Design the propeller that turns anticlockwise, seen from above, on a five-inch quadcopter: 130 mm across, 16.3 N of thrust at 29,600 rpm from a motor that gives 0.196 N m. It centres on a 4.98 mm shaft, rests on a flat pad 12.5 mm across on top of a 29 mm motor bell whose rim lies 2.1 mm lower, and is clamped by an M5 nut with an 11.4 mm flange; the shaft stands 14 mm above the pad and the nut needs 6.5 mm of that. Craft built in a year take 600, and hire customers break several times as many, so each must be cheap and tough enough to bend before it shatters.

Thousands a year with spares justify a mould, and polycarbonate bends a long way before it breaks. The tool parts along the axis, so the hub has 1 degree of draft and narrows upward. Under each blade, though, the tool's lower half forms the hub's wall, up to 4.6 mm high, and there a wall that narrowed upward would be an undercut of up to 4.6 x tan 1° = 0.08 mm. So under the blades the wall widens upward by 1 degree from the same 13.4 mm base. Six 1.8 mm cores, 4.5 mm deep, break up its 4.2 mm wall, which would otherwise sink. The bore is 5 mm, and the 7 mm hub leaves the nut its room.

Three blades share the thrust, 5.4 N each. The pitch is 132 mm from 41 mm radius outward and eases off toward the hub. At full pitch the trailing edge at 8.5 mm radius would hang 9 mm below the hub, inside the bell.

Seen from above, the blade is widest, about 14 mm, between 20 and 27 mm radius. Thickness falls from 2.8 mm in the hub to 1 mm at the tip, with edges of 0.5 mm so that the mould fills. At 201 m/s tip speed a uniform blade would pull 1,200 x 201²/2 = 24 MPa at its root. Bending from thrust adds to that, so it needs a spin test.

The model, in CadQuery:

```python
"""CCW propeller."""

import math
import cadquery as cq

HUB_D, HUB_H, HUB_BORE, HUB_DRAFT, BLADES, BLADE_EDGE, PITCH = 13.4, 7, 5, 1, 3, 0.5, 132
BLADE = [(3.4, -5.3, 5.3, 3.4, 0.04, 2.8), (8.5, -4.9, 5.3, 3.5, 0.21, 2.5), (14, -5.7, 6.6, 3.5, 0.41, 2.2), (20, -6, 7.6, 3.4, 0.62, 2),
         (27, -5.5, 8.1, 3.5, 0.8, 1.8), (34, -4.6, 8.2, 3.7, 0.93, 1.55), (41, -3.7, 7.8, 4, 1, 1.4), (48, -3.1, 6.9, 4.3, 1, 1.3),
         (54, -2.7, 5.7, 4.5, 1, 1.2), (59, -2.4, 4.3, 4.65, 1, 1.1), (63, -2.25, 2.6, 4.7, 1, 1.05), (65, -1.9, 0.7, 4.7, 1, 1)]  # edges and tips thick enough to fill
HUB_CORES, HUB_CORE_D, HUB_CORE_DEEP = 6, 1.8, 4.5
BLADE_CAMBER = 0.05
# where the hub's wall widens upward, for the tool's lower half: corners (across the blade, height), the upper two just past the blade's edges
HUB_SKIRT = [(-5.4, 0), (-5.3, 1.8), (5.5, 4.95), (5.7, 0)]
CHORD_STEPS = (0, 0.06, 0.17, 0.33, 0.5, 0.7, 0.85, 0.95, 1)


def blade_line(row, face, hand):
    """Points from the trailing to the leading edge: face 1 is the back, -1 the pressure side, 0 the mean line."""
    x, y0, y1, middle, share, thick = row
    rise = share * PITCH * (y1 - y0) / (2 * math.pi * x)
    points = []
    for t in CHORD_STEPS:
        swell = math.sin(math.pi * t ** 1.2) ** 0.5 if 0 < t < 1 else 0
        z = middle + rise * (t - 0.5) + 4 * t * (1 - t) * BLADE_CAMBER * (y1 - y0) * min(x / 14, 1)
        points.append(cq.Vector(x, hand * (y0 + (y1 - y0) * t), z + face * (BLADE_EDGE + (thick - BLADE_EDGE) * swell) / 2))
    return points


def blade_section(row, hand):
    back, belly = blade_line(row, 1, hand), blade_line(row, -1, hand)
    nose = (back[-1] + belly[-1]) * 0.5 + cq.Vector(0, hand * BLADE_EDGE / 3, 0)
    return cq.Wire.assembleEdges([
        cq.Edge.makeSpline(back, parameters=CHORD_STEPS),
        cq.Edge.makeThreePointArc(back[-1], nose, belly[-1]),
        cq.Edge.makeSpline(belly, parameters=CHORD_STEPS),
        cq.Edge.makeLine(belly[0], back[0]),
    ])


hand = 1

lean = HUB_H * math.tan(math.radians(HUB_DRAFT))
blade = cq.Solid.makeLoft([blade_section(row, hand) for row in BLADE])
skirt = (
    cq.Workplane("YZ", origin=(BLADE[0][0], 0, 0))
    .polyline([(hand * y, z) for y, z in HUB_SKIRT])
    .close()
    .extrude(HUB_D)
    .intersect(cq.Workplane(obj=cq.Solid.makeCone(HUB_D / 2, HUB_D / 2 + lean, HUB_H)))
    .val()
)
core = cq.Solid.makeCone(HUB_CORE_D / 2, HUB_CORE_D / 2 - lean, HUB_CORE_DEEP)

turns = cq.Workplane("XY").polarArray(0, 0, 360, BLADES)
cores = (
    cq.Workplane("XY")
    .polarArray((HUB_D + HUB_BORE) / 4, 180 / HUB_CORES, 360, HUB_CORES)
    .eachpoint(lambda loc: core.moved(loc))
)
prop = (
    cq.Workplane(obj=cq.Solid.makeCone(HUB_D / 2, HUB_D / 2 - lean, HUB_H))
    .union(turns.eachpoint(lambda loc: skirt.moved(loc)))
    .union(turns.eachpoint(lambda loc: blade.moved(loc)))
    .cut(cq.Workplane("XY").circle(HUB_BORE / 2).extrude(2 * HUB_H, both=True))
    .cut(cores)
)

result = prop
```
